- Holds 100 litres of clean water and detergent in a driverless floor scrubber.
- Datum: centre of the tank's underside; x right (seen from the front), y rear, z up.
- Room: x ±285 between posts, y -229 to 230, z 0 to 475 below a screwed-on plate with foam pads.
- The shelf beneath has four radial slots, 13.5 mm wide, centred on a 400 x 300 mm rectangle. They let the mounts stray 4 mm each way.
- Fittings to be welded in:
  - right wall: 16 mm outlet at y -132, z 42;
  - left wall: 16 mm inlet at y 78, z 415;
  - top: 32 mm filler at (205, -12) and vent at (-228, -162).
- Float switches, M22: right wall at y -42, z 70; top at (120, 98).
- Load: 100 kg of water, with braking and ramps.
- 300 a year, with little money for tools.

A closed 100-litre vessel at 300 a year points to rotational moulding: one simple mould and no seams. HDPE stands detergent and lets the fittings be fusion-welded in.

The body is 560 x 440 x 466 mm with 9 mm walls, which holds about 101 litres to the brim. It leaves 5 mm to each post, because the moulding can stray by 1%. Corners have a 26 mm radius so that the powder builds an even wall.

Front and rear walls each have two upright grooves, 12 mm deep, against bulging. The mould parts at half height, and the grooves run with its draw.

Four blind bosses in the floor take heat-set M8 inserts, so no mount can leak. Screw heads in them act as pegs in the shelf's slots. The ports are drilled afterwards.

The outlet's height leaves about 6 litres that the pump can't reach.

The part in build123d (millimetres):

```python
"""Solution tank, drawn where it stands in the machine: the brief's datum, the centre of its underside, lies at (0, -58, 670)."""

from build123d import *

TANK_WALL = 9
SHELF_Z = 670
CLEAN_SIZE, CLEAN_Y, CLEAN_R, CLEAN_HOLES = (560, 440, 466), -58, 26, (400, 300)
CLEAN_TOP = SHELF_Z + CLEAN_SIZE[2]
OUTLET_AT, LOW_FLOAT_AT, FILL_AT = (-190, 712), (-100, 740), (20, 1085)  # y, z on the solution tank's right side; the fill is on its left
FILLER_AT = (205, -70)
VENT_AT, BRIM_FLOAT_AT = (-228, -220), (120, 40)
INSERT_D = 12
INSERT_L = 17
CORE_PIN_R = 5
FAR = 2000
UP = (Align.CENTER, Align.CENTER, Align.MIN)
X = Vector(1, 0, 0)
Z = Vector(0, 0, 1)


def facing(origin, normal):
    """A plane whose x runs level."""
    level = Z.cross(Vector(normal).normalized())
    return Plane(origin, x_dir=level if level.length > 1e-6 else X, z_dir=normal)


def corners(size, centre=(0, 0)):
    return [(centre[0] + i * size[0] / 2, centre[1] + j * size[1] / 2) for i, j in ((-1, -1), (1, -1), (1, 1), (-1, 1))]


def rod(d, start, way, length):
    return Solid.make_cylinder(d / 2, length, facing(start, way))


def bores(d, points, z0=-FAR, z1=FAR):
    return [rod(d, (*p, z0), Z, z1 - z0) for p in points]


def insert_bosses(points, z, inset):
    """Pins in the mould core the inserts' holes, and the wall closes over them: what they take from a tank's body.
    The inserts are heat-set into these blind bosses rather than moulded in."""
    wall = 1.03 * inset  # it builds up on the hot pins
    with BuildPart() as boss:
        Cylinder(INSERT_D / 2 + wall, INSERT_L + CORE_PIN_R + wall, align=UP)
        fillet(boss.edges().sort_by(Axis.Z)[-1], CORE_PIN_R + wall)
        if inset:
            Cylinder(INSERT_D + wall, inset, align=UP)
            fillet(boss.edges().filter_by(GeomType.CIRCLE).group_by(Axis.Z)[1].sort_by(SortBy.RADIUS)[0], 3)
    return [Pos(*p, z) * boss.part for p in points]


CLEAN_X, CLEAN_INSERTS = CLEAN_SIZE[0] / 2, corners(CLEAN_HOLES, (0, CLEAN_Y))
CLEAN_PORTS = [(16, (CLEAN_X, *OUTLET_AT), -X), (16, (-CLEAN_X, *FILL_AT), X), (22, (CLEAN_X, *LOW_FLOAT_AT), -X), (22, (*BRIM_FLOAT_AT, CLEAN_TOP), -Z),
               *((32, (*p, CLEAN_TOP), -Z) for p in (FILLER_AT, VENT_AT))]
PORT_LEAD, PORT_DEPTH = 5, TANK_WALL + 7


def clean_body(inset):
    """The solution tank, with two upright ribs in its front and rear walls."""
    with BuildPart() as body:
        with Locations((0, CLEAN_Y, SHELF_Z + CLEAN_SIZE[2] / 2)):
            Box(*(v - 2 * inset for v in CLEAN_SIZE))
        fillet(body.edges(), CLEAN_R - inset)
        add(bores(2 * (40 + inset), corners((190, CLEAN_SIZE[1] + 56), (0, CLEAN_Y))), mode=Mode.SUBTRACT)
        add(insert_bosses(CLEAN_INSERTS, SHELF_Z, inset), mode=Mode.SUBTRACT)
    return body.part


body = clean_body
ports = CLEAN_PORTS

with BuildPart() as part:
    add(body(0))
    add([rod(d, Vector(at) - way * PORT_LEAD, way, PORT_DEPTH) for d, at, way in ports], mode=Mode.SUBTRACT)
    add(body(TANK_WALL), mode=Mode.SUBTRACT)

result = part.part
```
